We need the cutter that takes a ribbon of skin off a turning apple. It sits on a cast head 15.6 mm wide, under a channel-shaped cap whose inner walls are 17.24 mm apart. An M5 screw through the middle clamps cap and cutter to the head's flat top. Take that screw as datum. The head's nose, which rides on the skin, ends 29.5 mm ahead, and the cutter should stand 3 mm beyond it at mid setting, with the ribbon passing between the two.

Cap and cutter slide together by 2.3 mm each way. To take the cutter along, the cap has a peg on each inner wall, in line with the screw: 2.4 mm in diameter, 0.45 mm high, centred 4.4 mm below the cap's underside. The two should stay together while the screw is slack. The skin moves up toward the head's top side, and the spring behind the head presses with about 7 N. The cutter meets acid and water. 100,000 a year.

A ribbon needs an opening behind the edge, so the cutter is a U-shaped loop of strip, 0.5 mm thick and 6 mm wide. Stainless 420 resists the acid and can be hardened. At this volume it is stamped and bent in a progressive die, then hardened and ground.

The bend has an 8.1 mm inside radius, so the legs pass the head with 0.3 mm to spare on each side and fit just inside the cap. In the cap, its inner face stands about 32.5 mm ahead of the screw, 3 mm beyond the nose. The round end is sharpened, with a bevel 1.5 mm long on the inside, facing the oncoming skin.

Each leg has a tab, 20 mm long, folded inward at a 0.8 mm radius. The tabs lie on the head and take the clamping force, and the 5.6 mm between them in the cap lets the M5 screw through. A 2.5 mm hole in each leg fits the cap's peg. The loop is formed 8° open, 4° on each leg, and the program draws it so. Free, a leg stands 1.7 mm out at its hole; the cap holds it in, so it springs out onto the peg and keeps cap and cutter together while the screw is slack. Legs formed parallel would stand 0.02 mm clear of the cap's walls and would not press onto the pegs, which would reach only 0.43 mm into the holes: 24.4 mm from the bend's centre, a leg bent in by 1° would already be off its peg. As the bend turns 8° less, each leg is 0.6 mm longer, which keeps the loop's reach in the cap to about 0.1 mm.

CAD program (FreeCAD, mm):

```python
"""Peeling blade, as formed, before the cap holds its legs parallel. The loop, edge up, about the middle of its bend."""

import math

import FreeCAD as App
import Part
from FreeCAD import Vector

NOSE_L = 29.5
LOOP_T, LOOP_W, LOOP_R, LOOP_BEVEL, LOOP_LAND, PEEL_GAP = 0.5, 6, 8.1, 1.5, 0.05, 3
LOOP_SPREAD = 8  # degrees that the loop is formed open, so that its legs press onto the cap's pegs
TAB_L, TAB_W, TAB_R = 20, 4.5, 0.8
DIMPLE_Z = -4.4
DIMPLE_HOLE = 2.5
LOOP_Y = NOSE_L + PEEL_GAP - LOOP_R
PEG_HOLE_Z = -DIMPLE_Z - LOOP_T - TAB_R

ORIGIN = Vector(0, 0, 0)
X_AXIS = Vector(1, 0, 0)
Z_AXIS = Vector(0, 0, 1)


def line(a, b):
    return Part.LineSegment(a, b).toShape()


def arc(a, b, c):
    return Part.Arc(a, b, c).toShape()


outer_r = LOOP_R + LOOP_T
# Each leg is swung out about the middle of the bend, and gains the length that the bend loses
leg_angle = LOOP_SPREAD / 2
cos_a, sin_a = math.cos(math.radians(leg_angle)), math.sin(math.radians(leg_angle))
leg_y = LOOP_Y + (LOOP_R + LOOP_T / 2) * math.radians(leg_angle)
leg_l = leg_y + TAB_L / 2
outer_x, outer_y = outer_r * cos_a, outer_r * sin_a
inner_x, inner_y = LOOP_R * cos_a, LOOP_R * sin_a
end_x, end_y = leg_l * sin_a, -leg_l * cos_a

p = [
    Vector(-outer_x - end_x, outer_y + end_y, 0),
    Vector(-outer_x, outer_y, 0),
    Vector(outer_x, outer_y, 0),
    Vector(outer_x + end_x, outer_y + end_y, 0),
    Vector(inner_x + end_x, inner_y + end_y, 0),
    Vector(inner_x, inner_y, 0),
    Vector(-inner_x, inner_y, 0),
    Vector(-inner_x - end_x, inner_y + end_y, 0),
]
loop_wire = Part.Wire([
    line(p[0], p[1]),
    arc(p[1], Vector(0, outer_r, 0), p[2]),
    line(p[2], p[3]),
    line(p[3], p[4]),
    line(p[4], p[5]),
    arc(p[5], Vector(0, LOOP_R, 0), p[6]),
    line(p[6], p[7]),
    line(p[7], p[0]),
])
loop = Part.Face(loop_wire).extrude(Vector(0, 0, LOOP_W))

# A tab bent inward from the bottom edge of each leg
bend_x = LOOP_R - TAB_R
bend_r = TAB_R + LOOP_T
c45 = math.sqrt(0.5)
tab_x = bend_x - TAB_W
tab_y = -leg_y - TAB_L / 2
p = [
    Vector(outer_r, tab_y, 0),
    Vector(bend_x, tab_y, -bend_r),
    Vector(tab_x, tab_y, -bend_r),
    Vector(tab_x, tab_y, -TAB_R),
    Vector(bend_x, tab_y, -TAB_R),
    Vector(LOOP_R, tab_y, 0),
]
tab_wire = Part.Wire([
    arc(p[0], Vector(bend_x + bend_r * c45, tab_y, -bend_r * c45), p[1]),
    line(p[1], p[2]),
    line(p[2], p[3]),
    line(p[3], p[4]),
    arc(p[4], Vector(bend_x + TAB_R * c45, tab_y, -TAB_R * c45), p[5]),
    line(p[5], p[0]),
])
tab = Part.Face(tab_wire).extrude(Vector(0, TAB_L, 0))
corners = [
    e for e in tab.Edges
    if e.BoundBox.XMax < tab_x + 0.01 and e.BoundBox.ZLength > LOOP_T / 2
]
tab = tab.makeFillet(1, corners)
tabs = [
    tab.rotated(ORIGIN, Z_AXIS, leg_angle),
    tab.mirror(ORIGIN, X_AXIS).rotated(ORIGIN, Z_AXIS, -leg_angle),
]

# The seam of the cone lies in the open side of the loop
bevel = Part.makeCone(
    LOOP_R, outer_r - LOOP_LAND, LOOP_BEVEL, Vector(0, 0, LOOP_W - LOOP_BEVEL)
).rotated(ORIGIN, Z_AXIS, -90)
peg_hole = Part.makeCylinder(
    DIMPLE_HOLE / 2, 1.5 * LOOP_R, Vector(0, -leg_y, PEG_HOLE_Z), X_AXIS
)
peg_holes = [
    peg_hole.rotated(ORIGIN, Z_AXIS, leg_angle),
    peg_hole.mirror(ORIGIN, X_AXIS).rotated(ORIGIN, Z_AXIS, -leg_angle),
]

blade = loop.fuse(tabs[0]).fuse(tabs[1])
blade = blade.cut(bevel).cut(peg_holes[0]).cut(peg_holes[1])

result = blade.removeSplitter()
Part.show(result)
```
